A tailless drone steers in pitch and roll with one flap in each wing. Design the left one.

Coordinates: x aft from the nose, y to the right (so negative here), z up.

- The wing's opening runs from y -496.75 to -931.25.
- The hinge axis lies at z 89.5, passes x 562 at y -498 and is swept 18.5°. The wing ends 1.6 mm ahead of it. Travel is 20° up and down.
- Four hinge flaps, 16 wide, 13 long and 1.4 thick, at y -530, -665, -790 and -900.
- Wing skins to continue: at the inner end z 94 and 72 at the hinge, 85.5 and 80 at the rear edge, x 681; at the outer end about z 96 and 80, then 92 and 87, x 789.
- A control horn stands 52 mm behind the hinge, square to it, from a point 4.5 mm inboard of y -634. Its 18 x 22 mm foot rests at z 88.5. A 36 x 22 mm plate at z 79.5 joins it from below by two 5 mm bosses, 16 mm apart, and a thin web through each boss, square to the hinge: 32 mm long and 1.5 thick at the plate, 16.4 and 1.3 at 6 mm up, 16 and 1.2 at the foot.
- Peak hinge moment 1 N m. Keep it light.
- 1,000 a year; grass landings.

A light flap is less prone to flutter, so it is solid EPO bead foam at 40 g/L, about 20 g. The servo hardly feels that weight: some 40 mm behind the hinge it makes under 0.01 N m, against a peak hinge moment of 1 N m. Bead moulding gives the wing's curved skins directly. The trailing edge stays blunt, about 5 mm, because beads do not fill a feather edge.

It is 429.5 mm long, which leaves 2.5 mm at each end. The front face stands 1.6 mm behind the hinge axis. Above the axis it is upright: at 20° up, the upper edge 4.5 to 6.5 mm above the axis swings forward but still clears the wing. Below the axis the face leans aft by 20°, so the flap can drop fully.

Four slots, 1.5 mm high and reaching 14 mm straight aft of the hinge axis (13.3 mm square to it), take the hinge flaps.

The horn's load must not crush the foam. Its foot and backing plate therefore lie in recesses from above and below, with 9 mm of foam between. Holes and slots through that foam let the bosses and webs meet the foot, so the screws clamp plastic on plastic.

The model, in build123d:

```python
"""Left elevon."""

import math
from bisect import bisect
from functools import cache
from build123d import *

CHORD_PARTS = (0.03, 0.1, 0.25, 0.45, 0.65, 0.85, 1)
ROOT_Y, TIP_Y = 200, 990
ROOT_LINES = (82, (94.5, 104, 108, 100.5, 88.5, 82, 85), (73, 66.5, 61, 59.5, 62, 69.5, 79))
BODY_LINES = {
    0: (69, (114, 148, 171, 171, 154, 126, 85), (40, 24, 6, 1.5, 9, 39, 79)),
    76: (72, (103, 132, 150, 148, 131, 109, 85), (47, 36, 22, 16, 26, 50, 79)),
    115: (77, (100, 122, 131, 125, 110, 95, 85), (61, 54, 42, 39, 45, 61, 79)),
    155: (81, (98, 112, 116, 108, 94, 86, 85), (70, 63, 56, 54, 57, 67, 79)),
    ROOT_Y: ROOT_LINES}
WING_LINES = {
    ROOT_Y: ROOT_LINES,
    500: (83.5, (92.5, 99, 103, 99.5, 93, 87.5, 85.5), (77, 73, 71, 70.5, 72.5, 76.5, 80)),
    745: (85, (92, 97.5, 101, 99, 94, 90.5, 89), (79.5, 77, 75.5, 76, 78, 81, 84)),
    TIP_Y: (86, (92, 96.5, 99, 98, 95, 93, 92.5), (82, 80, 79, 80, 82, 85.5, 88))}
BODY_FRONT = {0: 0, 40: 10, 76: 45, 105: 113, 135: 169, 165: 205, ROOT_Y: 229}  # y: x
BODY_REAR = {0: 742, 33: 736, 60: 712, 97: 680, 141: 656, ROOT_Y: 647}
WING_REAR = {ROOT_Y: 647, 290: 648, 390: 659, 500: 681, 715: 735, TIP_Y: 804}
SWEEP = 26.3
THRUST_Z = 82
TAIL_X, TAIL_R, TAIL_TAPER, TAIL_BLEND = 732, 40, 0.1, 500
JOINERS = ((330, 10, 330), (440, 12, 500))  # the tubes that join the wings to the body: x, diameter, reach from the drone's middle
BOND = 0.2
ELEVON_Y, HINGE_X, HINGE_Z, HINGE_SWEEP = (498, 930), 562, 89.5, 18.5
HINGE_GAP, END_GAP, THROW = 3.2, 2.5, 20
HINGE_YS, LEAF_W, LEAF_L, LEAF_T = (530, 665, 790, 900), 16, 13, 1.4
LINK_Y = 634
LINK_OFFSET = -4.5
FOOT_X = 52
FOOT_Z = 88.5
FOOT_SIZE = (18, 22, 3.5)
FOOT_PITCH = 16
BACKING_Z = 79.5
BACKING_T = 2
HORN_BOSS = 5
BACKING_L, HORN_WEB = 36, ((0, 32, 1.5), (6, 16.4, 1.3), (FOOT_Z - BACKING_Z, 16, 1.2))  # the plate's length, and its webs: height, length, thickness
SIDES = (-1, 1)
FAR = 300  # a length that reaches out of any piece


def tan(degrees):
    return math.tan(math.radians(degrees))


def steps(first, last, count):
    return [first + (last - first) * k / (count - 1) for k in range(count)]


def batten(table):
    """The fair curve that a springy batten takes through a table's points."""
    xs, ys = zip(*sorted(table.items()))
    h = [b - a for a, b in zip(xs, xs[1:])]
    carry, bend = [0.0] * len(xs), [0.0] * len(xs)
    for i in range(1, len(h)):
        pivot = 2 * (h[i - 1] + h[i]) - h[i - 1] * carry[i - 1]
        carry[i] = h[i] / pivot
        bend[i] = (6 * ((ys[i + 1] - ys[i]) / h[i] - (ys[i] - ys[i - 1]) / h[i - 1]) - h[i - 1] * bend[i - 1]) / pivot
    for i in range(len(h) - 1, 0, -1):
        bend[i] -= carry[i] * bend[i + 1]

    def curve(x):
        i = min(max(bisect(xs, x) - 1, 0), len(h) - 1)
        t = (x - xs[i]) / h[i]
        return (1 - t) * ys[i] + t * ys[i + 1] - h[i] ** 2 / 6 * t * (1 - t) * ((2 - t) * bend[i] + (1 + t) * bend[i + 1])
    return curve


def both_sides(table):
    return {side * y: value for y, value in table.items() for side in SIDES}


def girth(row):
    """A row by its place u round the section: -1 is the trailing edge below, 0 the leading edge, 1 the trailing edge above; u squared is the part of the chord."""
    nose, upper, lower = row
    return {0: nose} | {side * math.sqrt(part): z for side, skin in zip(SIDES, (lower, upper)) for part, z in zip(CHORD_PARTS, skin)}


def stringers(lines):
    return {u: batten({y: girth(row)[u] for y, row in lines.items()}) for u in girth(ROOT_LINES)}


body_stringers, wing_stringers = stringers(both_sides(BODY_LINES)), stringers(WING_LINES)
body_front, body_rear, wing_rear = batten(both_sides(BODY_FRONT)), batten(both_sides(BODY_REAR)), batten(WING_REAR)


def leading(y):
    return body_front(y) if y < ROOT_Y else BODY_FRONT[ROOT_Y] + (y - ROOT_Y) * tan(SWEEP)


def trailing(y):
    return body_rear(y) if y < ROOT_Y else wing_rear(y)


def chord_x(y, part):
    return leading(y) + (trailing(y) - leading(y)) * part


def hinge_x(y):
    return HINGE_X + (y - ELEVON_Y[0]) * tan(HINGE_SWEEP)


@cache
def aerofoil(y):
    return batten({u: line(y) for u, line in (body_stringers if y < ROOT_Y else wing_stringers).items()})


def skin_point(y, u):
    """A point of the outer skin. Near the drone's middle, aft of the second joining tube, the skin swells into a cone round the motor; this flap lies well outboard of it."""
    x, high = chord_x(y, u * u), aerofoil(y)(u) - THRUST_Z
    proud = (TAIL_R + TAIL_TAPER * (TAIL_X - x)) ** 2 - y * y - high * high
    if x > JOINERS[1][0] and proud > -TAIL_BLEND:
        high = math.copysign(math.sqrt(high * high + (proud if proud > TAIL_BLEND else (proud + TAIL_BLEND) ** 2 / (4 * TAIL_BLEND))), high)
    return Vector(x, y, THRUST_Z + high)


def skin_z(x, y, side, depth=0.0):
    """The height of the upper (side 1) or lower (side -1) skin, or of a layer that depth inside it."""
    if depth:
        slopes = skin_z(x + 0.5, y, side) - skin_z(x - 0.5, y, side), skin_z(x, y + 0.5, side) - skin_z(x, y - 0.5, side)
        return skin_z(x, y, side) - side * depth * math.hypot(1, *slopes)
    return skin_point(y, side * math.sqrt((x - leading(y)) / (trailing(y) - leading(y)))).Z


def fair(points):
    return Edge.make_spline(points, parameters=steps(0, 1, len(points))) if len(points) > 2 else Edge.make_line(*points)


def closed(*runs):
    """A section: a fair curve through each run of points, and straight lines from one to the next."""
    return Wire([edge for run, after in zip(runs, (*runs[1:], runs[0])) for edge in (fair(run), Edge.make_line(run[-1], after[0]))])


def layer(ys, front, rear, upper, lower, count=17):
    """A solid between two levels, from front(y) to rear(y). A level is a height, or (side, depth) for one that follows the skin."""
    def run(y, level):
        if not isinstance(level, tuple):
            return [Vector(x, y, level) for x in (front(y), rear(y))]
        xs = [leading(y) + root * root for root in steps(math.sqrt(front(y) - leading(y)), math.sqrt(rear(y) - leading(y)), count)]
        return [Vector(x, y, skin_z(x, y, *level)) for x in xs]
    return Solid.make_loft([closed(run(y, upper), run(y, lower)[::-1]) for y in ys])


def block(xs, ys, zs):
    return Solid.make_box(*(abs(b - a) for a, b in (xs, ys, zs)), Plane((min(xs), min(ys), min(zs))))


def post(x, y, d, low, high):
    return Solid.make_cylinder(d / 2, high - low, Plane((x, y, low)))


def about(middle, length):
    return middle - length / 2, middle + length / 2


LINK = Plane((hinge_x(LINK_Y), LINK_Y, 0), x_dir=Vector(1, 0, 0).rotate(Axis.Z, -HINGE_SWEEP), z_dir=(0, 0, 1))


def hinge_slots(way, past=0.0):
    """Slots for the hinge leaves, ahead of the hinge (way -1) or behind it (way 1); their sides run with the stream."""
    with BuildPart() as part:
        with BuildSketch(Plane.XY.offset(HINGE_Z)):
            for y in HINGE_YS:
                near, far = (y - way * 2.5 + side * (LEAF_W / 2 + 2) for side in SIDES)
                ends = sorted((way * (LEAF_L + 1), -way * past))
                Polygon((hinge_x(near) + ends[0], near), (hinge_x(near) + ends[1], near), (hinge_x(far) + ends[1], far), (hinge_x(far) + ends[0], far), align=None)
        extrude(amount=LEAF_T / 2 + 0.05, both=True)
    return part.part


@cache
def elevon_blank():
    with BuildPart() as part:
        add(layer(steps(ELEVON_Y[0] + END_GAP / 2, ELEVON_Y[1] - END_GAP / 2, 9), lambda y: hinge_x(y) - 5, trailing, (1, 0), (-1, 0), 9))
        with BuildSketch(Plane(LINK.from_local_coords((HINGE_GAP / 2, 0, HINGE_Z)), x_dir=LINK.x_dir, z_dir=-LINK.y_dir)):
            Polygon((0, 0), (0, 30), (-30, 30), (-30, -30), (30 * tan(THROW), -30), align=None)  # the bevel that lets it drop
        extrude(amount=2 * FAR, both=True, mode=Mode.SUBTRACT)
    return part.part


def horn_web(side, play=0.0):
    """One of the two webs that rise from the backing plate to the horn's foot."""
    with BuildPart() as part:
        for height, length, thick in HORN_WEB:
            with BuildSketch(Plane((0, side * FOOT_PITCH / 2, BACKING_T + height))):
                Rectangle(length + 2 * play, thick + 2 * play)
        loft(ruled=True)
    return part.part


def horn_seats():
    """The recess for the horn above, and that for its backing plate, with bosses and webs, below."""
    xs, ys = (FOOT_X - FOOT_SIZE[0] / 2 - 0.3, FOOT_X + FOOT_SIZE[0] / 2 + 0.3), (LINK_OFFSET - FOOT_SIZE[1] / 2 - 0.3, LINK_OFFSET + FOOT_SIZE[1] / 2 + 0.3)
    holes = [LINK * post(FOOT_X, LINK_OFFSET + side * FOOT_PITCH / 2, HORN_BOSS + 0.8, 72, FOOT_Z + 4) for side in SIDES]
    slots = [LINK * Pos(FOOT_X, LINK_OFFSET, BACKING_Z - BACKING_T) * horn_web(side, BOND) for side in SIDES]
    return [LINK * block(xs, ys, (FOOT_Z, 100))], [LINK * block(about(FOOT_X, BACKING_L + 0.6), ys, (70, BACKING_Z)), *holes, *slots]


@cache
def make_right_elevon():
    above, below = horn_seats()
    with BuildPart() as part:
        add(elevon_blank())
        add([*above, *below, hinge_slots(1)], mode=Mode.SUBTRACT)
    return part.part


piece = make_right_elevon()

with BuildPart() as part:
    add(piece)
    mirror(about=Plane.XZ, mode=Mode.REPLACE)

result = part.part
```
